Cables rise through the middle of a robot's swivel reducer. A fixed tube has to keep them off the turning parts and keep the reducer's grease in. Heights are in mm above the reducer's mounting face.

- Below the face the base has a recess of 80 diameter, 4 deep, with a 56 opening under it. The reducer closes the recess from above; its bore is 65.1.
- A sleeve with a 68 bore turns round the tube at up to about 1,230 rpm.
- A lip seal for a 65 shaft sits in the turning head between 107 and 115. It comes down over the tube at assembly and then swings ±170° at up to 220°/s.
- Bundles of 22, 15 and 14 diameter pass through and must not chafe at the top.
- No grease may pass between tube and reducer.
- 2,000 a year.

Everything here is round and concentric, and one surface is a seal track, so the tube is turned from C45 steel.

The outside is 65 mm, to suit the seal, which leaves 1.5 mm all round inside the spinning sleeve. The bore of 54 mm takes the three bundles side by side and leaves a 5.5 mm wall.

A flange of 79.96 mm drops into the 80 mm recess. A step on its top leaves a 1.5 mm high corner for an O-ring of 2 mm cord. The reducer squeezes the ring by a quarter, which seals the joint and keeps the tube from turning, without any screws.

The tube ends 124 mm above the face, 9 mm past the seal. Its last 5.5 mm taper by 2 mm in radius, so that the lip slides on without folding. The same end takes a rubber grommet for the cables.

The part in build123d (millimetres):

```python
"""Cable tube. z counts from the underside of the robot's base, so the reducer's mounting face lies at z = 120 (DECK)."""

import math
from typing import NamedTuple
from build123d import *

WAYS = {"+X": (1, 0, 0), "-X": (-1, 0, 0), "+Y": (0, 1, 0), "-Y": (0, -1, 0), "+Z": (0, 0, 1), "-Z": (0, 0, -1)}
PITCH = {3: 0.5, 4: 0.7, 5: 0.8, 6: 1, 8: 1.25, 10: 1.5, 12: 1.75, 16: 2}
LEAD = 0.5  # lead-in chamfer of seats and spigots
SLIP = 0.04  # a spigot is this much under its seat
SLOT_PLAY, SLOT_TRAVEL = 0.02, 2  # a dowel's slot is this much wider and longer than the dowel
HOME_PIN = 4


class Seat(NamedTuple):
    """A machined round recess, open toward way; at is the middle of its floor. A fitting one has a lead-in at the height mouth."""
    way: str
    at: tuple
    d: float
    high: float
    mouth: float = 0


class Spigot(NamedTuple):
    """A machined round pilot that stands toward way; at is the middle of the face round it, which is that wide."""
    way: str
    at: tuple
    d: float
    high: float
    wide: float


class Flat(NamedTuple):
    """A machined rectangular face, open toward way; at is its middle, about which it may be turned."""
    way: str
    at: tuple
    long: float
    wide: float
    high: float
    corner: float = 0
    turn: float = 0


class Slot(NamedTuple):
    """A milled slot for a dowel of that diameter, open toward way; at is the middle of its floor. Its flanks fit, and its length takes up what the dowel's place strays."""
    way: str
    at: tuple
    d: float
    high: float
    turn: float


def facing(way, at=(0, 0, 0)):
    """The plane through a point that looks along way."""
    return Plane(at, (0, 1, 0) if way[1] == "X" else (1, 0, 0), WAYS[way]) if way in WAYS else Plane(at, z_dir=way)


def spaced(count, first=0):
    return [first + 360 * k / count for k in range(count)]


DECK = 120
HEAD_DECK = 240
S_MODULE = 2
TUBE_D, TUBE_BORE = 65, 54
R_MODULE = 1.25
T_MODULE = 0.8
THINNING = {S_MODULE: 0.12, R_MODULE: 0.075, T_MODULE: 0.05}  # of each tooth; the backlash takes up what hardening and the bearing seats put the teeth out by
GLAND = 1.5
CABLE_TUBE = [(80 - SLIP, DECK - 4, DECK - GLAND), (74.4, DECK - GLAND, DECK - 0.2), (TUBE_D, DECK - 0.2, HEAD_DECK + 4)], [(TUBE_BORE, DECK - 4, HEAD_DECK + 4)]
CABLE_TUBE_CONE = [(TUBE_D / 2 - 2, HEAD_DECK + 4), (TUBE_D / 2 + 0.2, HEAD_DECK - 2)]  # lead-in for the seal's lip, DIN 3760


def outline(way, level, corners, inset=0):
    """A polygon (u, v, corner radius) across way, at that coordinate; u and v are the other two of x, y, z."""
    k = "XYZ".index(way[1])
    plane = facing(way, tuple(level * (i == k) for i in range(3)))
    points = [tuple(plane.to_local_coords(Vector(*c[:2][:k], level, *c[:2][k:])))[:2] for c in corners]
    with BuildSketch(plane) as sketch:
        Polygon(*points, align=None)
        for point, corner in zip(points, corners):
            if len(corner) > 2:
                fillet(sketch.vertices().sort_by_distance(point)[0], corner[2])
        if inset:
            offset(amount=-inset)
    return sketch.sketch


def turned(profile, way="+Z", at=(0, 0, 0)):
    """A closed profile (radius, length along way, corner radius) revolved about the line through at."""
    with BuildPart() as part:
        revolve(outline("-Y", 0, profile), Axis.Z)
    return part.part.moved(facing(way, at).location)


def stepped(steps, bore=False, lead=LEAD):
    """The profile of a shaft or bore from (diameter, from, to) rows, with its proud corners chamfered."""
    sign, points = (-1 if bore else 1), []
    for k, (d, start, end) in enumerate(steps):
        for level, other, inward in ((start, k - 1, 1), (end, k + 1, -1)):
            rise = sign * (d - steps[other][0]) / 2 if 0 <= other < len(steps) else d
            corner = [(d / 2 - sign * lead, level), (d / 2, level + inward * lead)] if d and rise > 1.5 * lead else [(d / 2, level)]
            points += corner[::inward]
    return points


def sleeve(outside, inside=None, lead=LEAD):
    """A turned body along z from rows of (diameter, from, to)."""
    return turned(stepped(outside, lead=lead) + stepped(inside or [(0, outside[0][1], outside[-1][2])], True, lead)[::-1])


def drilled(holes):
    """Diameter and full depth of the drill that makes or prepares these holes."""
    if holes.kind == "tap":
        return round(holes.d - PITCH[holes.d] + 0.01, 1), holes.deep + (1 if holes.through else 2.5 * PITCH[holes.d])
    if holes.kind == "ream":
        return holes.d - (0.25 if holes.d > HOME_PIN else 0.1), holes.deep + 1
    return holes.d, holes.deep + 0.5 * holes.through


def room_of(cut):
    """The solids that a seat, spigot, flat, slot or set of holes takes away."""
    if isinstance(cut, Slot):
        with BuildPart() as part:
            with BuildSketch(facing(cut.way, cut.at)):
                SlotCenterToCenter(SLOT_TRAVEL, cut.d + SLOT_PLAY, cut.turn)
            extrude(amount=cut.high)
        return [part.part]
    if isinstance(cut, Flat):
        with BuildPart() as part:
            with BuildSketch(facing(cut.way, cut.at)):
                RectangleRounded(cut.long, cut.wide, cut.corner, cut.turn) if cut.corner else Rectangle(cut.long, cut.wide)
            extrude(amount=cut.high)
        return [part.part]
    r = cut.d / 2
    if isinstance(cut, Spigot):
        return [turned([(r, 0), (cut.wide / 2, 0), (cut.wide / 2, cut.high), (r, cut.high)], cut.way, cut.at)]
    if isinstance(cut, Seat):
        mouth = [(r, cut.high - LEAD), (r + LEAD, cut.high)] if cut.mouth == cut.high else [(r, cut.high)]
        return [turned([(0, 0), (r, 0), *mouth, (0, cut.high)], cut.way, cut.at)]
    d, deep = drilled(cut)
    if cut.through:
        end = [(r, -deep), (0, -deep)]
    else:
        end = ([(r, -cut.deep), (d / 2, -cut.deep)] if d < cut.d else []) + [(d / 2, -deep), (0, -deep - 0.3 * d)]
    hole = turned([(0, 0), (r, 0), *end])
    return [hole.moved(facing(cut.way, at).location) for at in cut.at]


def machine(*cuts):
    """Cuts seats, flats and holes into the part that is being built."""
    add([room for cut in cuts for room in room_of(cut)], mode=Mode.SUBTRACT)


def flank(module, teeth, backlash, radius):
    """Half the angle of an involute tooth at a radius, in degrees (pressure angle 20)."""
    pitch, press = module * teeth / 2, math.radians(20)
    here = math.acos(min(pitch * math.cos(press) / radius, 1))
    return math.degrees((math.pi * module / 2 - backlash) / (2 * pitch) + math.tan(press) - press - math.tan(here) + here)


def gap_flanks(module, teeth, top, thinning):
    """Root, foot, middle and tip of the two flanks of the gap on +x."""
    root = module * (teeth / 2 - 1.25)
    foot = max(root + 0.3 * module, module * teeth / 2 * math.cos(math.radians(20)))
    return [[Vector(r, 0).rotate(Axis.Z, side * (180 / teeth - flank(module, teeth, thinning, r))) for r in (root, foot, (foot + top) / 2, top)] for side in (-1, 1)]


def gap_edges(first, second):
    return [Edge.make_three_point_arc(*first[:0:-1]), Edge.make_line(first[1], first[0]), Edge.make_line(first[0], second[0]), Edge.make_line(*second[:2]), Edge.make_three_point_arc(*second[1:])]


def gear_outline(module, teeth):
    """Spur teeth about z, one of them on +x."""
    top, edges = module * (teeth / 2 + 1), []
    first, second = gap_flanks(module, teeth, top, THINNING[module])
    tip = Edge.make_three_point_arc(second[-1], Vector(top, 0).rotate(Axis.Z, 180 / teeth), first[-1].rotate(Axis.Z, 360 / teeth))
    for angle in spaced(teeth, 180 / teeth):
        edges += [edge.rotate(Axis.Z, angle) for edge in (*gap_edges(first, second), tip)]
    return Wire(edges)


blank = CABLE_TUBE
cuts = ()
teeth = None
cone = CABLE_TUBE_CONE

outside, *rest = blank
if teeth:
    module, count, start, end = teeth
    outside = [(module * (count - 3) if (a, b) == (start, end) else d, a, b) for d, a, b in outside]
with BuildPart() as part:
    add(sleeve(outside, *rest))
    if cuts:
        machine(*cuts)
    if cone:
        add(turned([*cone, (cone[1][0], cone[0][1])]), mode=Mode.SUBTRACT)
    if teeth:
        extrude(Face(gear_outline(module, count), [Wire.make_circle(module * (count - 5) / 2)]).moved(Pos(0, 0, start)), end - start, dir=(0, 0, 1))

result = part.part
```
